- Spreads the load of a robot's camera mast across the 4 mm aluminium top plate, from below.
- Datum: the mast's axis on the plate's underside; x forward, y across.
- The plate is screwed to the side walls at y = ±190. The walls' inner flanges begin at y = ±180.
- The mast's foot stands above the plate. Four M8 screws come down at (±23.3, ±23.3) and reach 14 mm below the plate.
- Two 6 mm dowels at (0, ±45) fix the mast's direction; they must sit tight here.
- Cables pass on the axis through a 40 mm hole.
- Worst load: 100 N m at the mast's foot, from any side.
- 20 mm is free below the plate. Dry inside.
- One per robot, 60 a year.

The 4 mm plate alone can't hold M8 threads or a 100 N m moment, so a flat bar of 12 mm 6061 is welded under it. It gives the screws 12 mm of thread. At 350 mm it nearly fills the width between the flanges, so the load enters the plate close to the walls.

It is 120 mm wide. For a sideways shove, half the moment runs to each wall. Beside the cable hole 80 mm of width remain, and 50 N m / 1,920 mm³ is 26 MPa.

Two windows of 60 × 100 mm take out more than a quarter of the mass. They leave two bars of 30 mm on each side. A shove from the front twists the beam, and bends these bars with about 39 MPa if the plate gives no help. Welded 6061 still takes that.

The outline is cut from plate. Dowel holes and threads are made after welding, which would otherwise pull them out of place.

CAD program (build123d, mm):

```python
"""Mast beam. Cross member under the mast.

Drawn in the robot's frame: the brief's datum lies at x = -34, y = 0, z = 414, with the axes pointing the same way."""

from math import cos, radians, sin
from build123d import *

SKIN = 2
FRAME_T = 4
PLATE = 5
DOWEL = (6, 20)
PRESSED = -0.01
DUCT_D = 40
DECK_Z = 420
TOP_Z = DECK_Z - SKIN
PLATE_Z = TOP_Z - FRAME_T
BOX_DUCT_X = -140
MAST_X = -34
MAST_BASE_T = 10
MAST_BOLT_R = 33
MAST_DOWEL_R = 45
BEAM_W = 120
BEAM_L = 350
BEAM_T = 12
COLUMN_MID = 322
SUB, X, Y, Z = Mode.SUBTRACT, Vector(1, 0, 0), Vector(0, 1, 0), Vector(0, 0, 1)
FROM_TOP = (Align.CENTER, Align.CENTER, Align.MAX)


def level(z):
    return Plane.XY.offset(z)


def spot(at, normal, x_dir=None):
    """A place on a face: z points out of it."""
    normal = Vector(normal)
    return Plane(at, x_dir=x_dir or (X if abs(normal.X) < 1e-6 else Y if abs(normal.Y) < 1e-6 else Z), z_dir=normal).location


def ring(radius, count, z, start=45, normal=Z):
    return [spot((radius * cos(a), radius * sin(a), z), normal) for a in (radians(start + 360 * k / count) for k in range(count))]


def prism(plane, points, depth, radius=0, mode=Mode.ADD):
    with BuildSketch(plane) as outline:
        Polygon(*points, align=None)
        if radius:
            fillet(outline.vertices(), radius)
    extrude(outline.sketch, depth, dir=plane.z_dir, mode=mode)


def block(x, y, z, radius=0, mode=Mode.ADD):
    """A box between two values of each axis; a single value stands for minus to plus."""
    (x0, x1), (y0, y1), (z0, z1) = (sorted(v) if isinstance(v, tuple) else (-v, v) for v in (x, y, z))
    prism(level(z0), [(x0, y0), (x1, y0), (x1, y1), (x0, y1)], z1 - z0, radius, mode)


def holes(places, d, depth, sink=0):
    """Holes that go in from each place; sink: the diameter of a 90 degree countersink."""
    with Locations(*places):
        Cylinder(d / 2, depth, align=FROM_TOP, mode=SUB)
        if sink:
            Cone(d / 2, sink / 2, (sink - d) / 2, align=FROM_TOP, mode=SUB)


def dowel_holes(places, dowel, fit, depth):
    holes(places, dowel[0] + fit, depth)


SIDES = (1, -1)
MAST_SCREWS = [Pos(MAST_X, 0) * p for p in ring(MAST_BOLT_R, 4, DECK_Z + MAST_BASE_T)]
MAST_DOWELS = [Pos(MAST_X, 0) * p for p in ring(MAST_DOWEL_R, 2, DECK_Z + MAST_BASE_T, 90)]
DUCTS = {"mast": spot((MAST_X, 0, DECK_Z + MAST_BASE_T), Z), "box": spot((BOX_DUCT_X, 0, DECK_Z + SKIN), Z), "column": spot((COLUMN_MID, 0, DECK_Z + PLATE), Z)}


def beam_windows():
    return [((MAST_X - 30, MAST_X + 30), (side * 58, side * 158)) for side in SIDES]


with BuildPart() as beam:
    block((MAST_X - BEAM_W / 2, MAST_X + BEAM_W / 2), BEAM_L / 2, (PLATE_Z - BEAM_T, PLATE_Z), 6)
    for x, y in beam_windows():
        block(x, y, (PLATE_Z - BEAM_T, PLATE_Z), 12, SUB)
    holes([DUCTS["mast"]], DUCT_D, 40)
    holes(MAST_SCREWS, 8, 40)
    dowel_holes(MAST_DOWELS, DOWEL, PRESSED, 40)

result = beam.part
```
